Design the main shell of a drone's slide-in battery; a separate cap closes its tail. 60 a year, without a mould.

Datum: mid-width, front face, underside; distances run back from the front.
- Cells: 91 × 200 × 61 high, 2.45 kg. Leave 3 mm above and below for swelling.
- Holder: 131.2 wide, 72.6 high; lower corners slope from x = ±49 to ±65 at z = 26, plus 0.6 play. A ledge fills x over 55.6, z under 18.4, to 165 back. Two runners carry the case.
- Latch barb: 20 wide, 2.6 high, holding face 125 back.
- Power plug at x = −54, z = 48: nose 11 × 28, two M2.5 screws 36 apart. A tapered seat in the holder, about 20 × 46 and 13 deep, surrounds it.
- Balance socket, 6 × 18, at x = 54, z = 48.
- Cap: M3 threads 197 back, z = 47 and 60, both sides.
- It is pulled out by hand.

The holder fixes the outside, all but the floor, and the cells need 67 mm of height inside. With 2 mm walls, the case is 73 mm high and leaves 69 mm. At 130 mm wide it also has room beside the cells for the plug and its leads.

The latch's pocket sets this height. Its roof stands 3.9 mm above the underside, so a case 72 mm high would leave 66.1 mm over it, 0.9 mm too little, and swollen cells would press on it. The floor therefore lies 1 mm below the brief's z = 0, which leaves 67.1 mm there, and the sloping corners run on down to it.

The cap's designer is asked to lower its floor by 1 mm too, and the holder's designer to lower floor, runners and latch by 1 mm, which makes the holder 73.6 mm high; the case doesn't go into one of 72.6 mm. The cells lie 3 mm under the top wall and 3.1 mm over the pocket. To hold them there, the designer of their foam is asked for strips that fill 5 mm below them and 3 mm above, in place of 3.5 mm each.

It is sintered in PA12, since latch pocket, side grips and screw holes would need slides in a mould that 60 a year cannot pay for. The shell is one piece 203 mm long, open at the tail, so the cells slide in from behind.

A tapered collar, 13 mm long, stands round the plug. It guards the plug and finds the seat before the contacts meet. The rebate follows the ledge and is flared at the front, where the front edges also have a 1.5 mm chamfer.

The latch's pocket is blind, so no water enters there. Two side grips, 30 × 22 mm and 2 mm deep, give fingers a hold; the wall thickens inward behind them. Four 3.4 mm holes take the cap's screws.

CAD program (build123d, mm):

```python
"""Battery case. Mid-width is x = 0, the front face y = 65 and the brief's underside z = 147, 1 mm above the case's own; y runs forward, so a point lies 65 - y back from the front."""

from build123d import *

M3_CLEAR = 3.4
M25_CLEAR = 2.9
PRINT_PLAY = 0.3  # a side, where a bought part lies in a printed one
SKIN = 1.5
PACK_HALF, PACK_FOOT_HALF, PACK_Z, PACK_KNEE, PACK_TOP, PACK_WALL, PACK_ROUND = 65, 48.4, 146, 173, 219, 2, 7  # low enough for swollen cells to clear the latch's pocket
PACK_SEAM = -138
PACK_FRONT, PACK_LEAD = 65, 1.5  # the front face, and the chamfer round it
PACK_SCREWS_Y, PACK_SCREWS_Z = -132, (194, 207)
SIDE_GRIP_AT, SIDE_GRIP, SIDE_GRIP_DEPTH = (-107, 202), (30, 22), 2
KEY_X, KEY_Z, KEY_FROM, KEY_FLARE = 55, 166, -100, 8  # a rebate along one edge lets it in only nose first
MAIN_PLUG_AT = (-54, 195)
MAIN_NOSE = (11, 12, 28)
PLUG_BOLTS = (-18, 18)
GUIDE = (20, 13, 46)
GUIDE_TAPER = 1
GUIDE_WALL = 1.2
BALANCE_AT, BALANCE, BALANCE_SUNK = (54, 195), (6, 12, 18), 1  # JST XH, seven ways
LATCH_W = 20
LATCH_Y = -60
LATCH_H = 2.6
LATCH_RAMP = 7
UP = (Align.CENTER, Align.CENTER, Align.MIN)
CUT = Mode.SUBTRACT


def pack_section(grow=0.0):
    """The battery's outline across the aircraft, with its chamfered lower edges."""
    with BuildSketch() as outline:
        half = [(PACK_FOOT_HALF, PACK_Z), (PACK_HALF, PACK_KNEE), (PACK_HALF, PACK_TOP)]
        Polygon(*half, *[(-x, z) for x, z in reversed(half)], align=None)
        fillet(outline.vertices().filter_by(lambda v: v.Y < PACK_TOP - 1), PACK_ROUND)
        fillet(outline.vertices().group_by(Axis.Y)[-1], PACK_WALL + 1)
        if grow:
            offset(amount=grow)
    return outline.sketch


def across(y):
    """The plane across the aircraft at y; its normal points to the tail."""
    return Plane.XZ.offset(-y)


def guide_body(play=0.0, ahead=0.0):
    """The tapered collar round the battery's plug; with play, its seat in the holder."""
    with BuildPart() as guide:
        for y, less in ((-PACK_LEAD, 0), (GUIDE[1], GUIDE_TAPER)):
            with BuildSketch(across(PACK_FRONT + ahead + y)):
                with Locations(MAIN_PLUG_AT):
                    RectangleRounded(GUIDE[0] + 2 * (play - less), GUIDE[2] + 2 * (play - less), 4 + play - less)
        loft()
    return guide.part


def key_section(grow=0.0):
    """The rebate in the battery's right lower edge."""
    with BuildSketch() as key:
        with Locations((KEY_X - grow, KEY_Z + grow)):
            Rectangle(20, 20, align=(Align.MIN, Align.MAX))
    return key.sketch


plug_x, plug_z = MAIN_PLUG_AT
with BuildPart() as room:
    with BuildSketch(across(PACK_FRONT - PACK_WALL)):
        add(pack_section(-PACK_WALL))
    extrude(amount=PACK_FRONT - PACK_SEAM)
    with BuildSketch(across(PACK_FRONT)):  # the wall follows the rebate
        add(key_section(PACK_WALL + 1))
    extrude(amount=PACK_FRONT - KEY_FROM + 2 * PACK_WALL, mode=CUT)
    with Locations(*[(s * PACK_HALF, *SIDE_GRIP_AT) for s in (-1, 1)]):  # and the side grips
        Box(2 * (SIDE_GRIP_DEPTH + SKIN), SIDE_GRIP[0] + 2 * SKIN, SIDE_GRIP[1] + 2 * SKIN, mode=CUT)
with BuildPart() as case:
    with BuildSketch(across(PACK_FRONT)):
        add(pack_section())
    extrude(amount=PACK_FRONT - PACK_SEAM)
    chamfer(case.faces().sort_by(Axis.Y)[-1].edges(), PACK_LEAD)
    add(room.part, mode=CUT)
    for y, grow in ((PACK_FRONT, SKIN), (PACK_FRONT - KEY_FLARE, 0), (KEY_FROM - PACK_WALL, 0)):
        with BuildSketch(across(y)):
            add(key_section(grow))
    loft(ruled=True, mode=CUT)
    for s in (-1, 1):
        with BuildSketch(Plane.YZ.offset(s * PACK_HALF)):
            with Locations(SIDE_GRIP_AT):
                RectangleRounded(*SIDE_GRIP, 4)
        extrude(amount=SIDE_GRIP_DEPTH, both=True, mode=CUT)
    add(guide_body())
    with BuildSketch(across(PACK_FRONT)):
        with Locations(MAIN_PLUG_AT):
            RectangleRounded(GUIDE[0] - 2 * (GUIDE_TAPER + GUIDE_WALL), GUIDE[2] - 2 * (GUIDE_TAPER + GUIDE_WALL), 2)
    extrude(amount=-GUIDE[1], mode=CUT)
    with BuildSketch(across(PACK_FRONT)):  # the plug's nose comes through from inside, and two screws draw its flange to the wall
        with Locations(MAIN_PLUG_AT):
            Rectangle(MAIN_NOSE[0] + 2 * PRINT_PLAY, MAIN_NOSE[2] + 2 * PRINT_PLAY)
        with Locations(*[(plug_x, plug_z + z) for z in PLUG_BOLTS]):
            Circle(M25_CLEAR / 2)
    extrude(amount=PACK_WALL, mode=CUT)
    with Locations((BALANCE_AT[0], PACK_FRONT, BALANCE_AT[1])):  # sleeve for the balance socket
        Box(BALANCE[0] + 2 * PACK_WALL, BALANCE[1], BALANCE[2] + 2 * PACK_WALL, align=(Align.CENTER, Align.MAX, Align.CENTER))
        Box(BALANCE[0] - 1.6, BALANCE[1], BALANCE[2] - 1, align=(Align.CENTER, Align.MAX, Align.CENTER), mode=CUT)
        with Locations((0, -BALANCE_SUNK, 0)):
            Box(BALANCE[0] + 2 * PRINT_PLAY, BALANCE[1], BALANCE[2] + 2 * PRINT_PLAY, align=(Align.CENTER, Align.MAX, Align.CENTER), mode=CUT)
    with Locations((0, LATCH_Y + 0.05 - (LATCH_RAMP + 2) / 2, PACK_Z)):  # the latch springs up into this blind pocket
        Box(LATCH_W + 7, LATCH_RAMP + 8, LATCH_H + PRINT_PLAY + 1, align=UP)
        Box(LATCH_W + 2.4, LATCH_RAMP + 2, LATCH_H + PRINT_PLAY, align=UP, mode=CUT)
    with BuildSketch(Plane.YZ):
        with Locations(*[(PACK_SCREWS_Y, z) for z in PACK_SCREWS_Z]):
            Circle(M3_CLEAR / 2)
    extrude(amount=PACK_HALF, both=True, mode=CUT)

result = case.part
```
